- Keeps grit and mud off the lip seal of an outdoor wheel motor.
- Shaft: a ground steel sleeve, 40 mm in diameter, turning at up to 1,100 rpm.
- Fixed side: a flat aluminium face, square to the shaft. The seal sits flush in it, in a bore that is 47.8 mm across at its mouth. Screw recesses begin at 56 mm diameter.
- The turning wheel's floor is 1.9 mm in front of that face.
- Grease fills the space between this part and the seal. The seal keeps the water out, so this part need not.
- 1,000 a year, as cheap as it can be.

A flat ring is enough, because the lip seal behind it does the sealing. It is die-cut from 1 mm nitrile sheet, which stands the grease and needs only a steel-rule die.

The bore is 39.6 mm, so the ring hugs the 40 mm sleeve with 1% stretch. That keeps contact all round without much drag at 2.3 m/s.

The outside is 54 mm. This leaves a band about 3 mm wide, outside the seal's bore, for glue on the aluminium face. It also stays 1 mm short of the screw recesses, so the screws can be reached with the ring in place.

At 1 mm thick, the ring leaves 0.9 mm to the turning wheel.

The model, in CadQuery:

```python
"""Dust ring."""

import cadquery as cq

WIPER = (39.6, 54, 1)

# A rubber wiper that hugs the sleeve and keeps grit off the lip seal, with grease between the two
wiper = (
    cq.Workplane("XY")
    .circle(WIPER[1] / 2)
    .circle(WIPER[0] / 2)
    .extrude(WIPER[2])
)

result = wiper
```
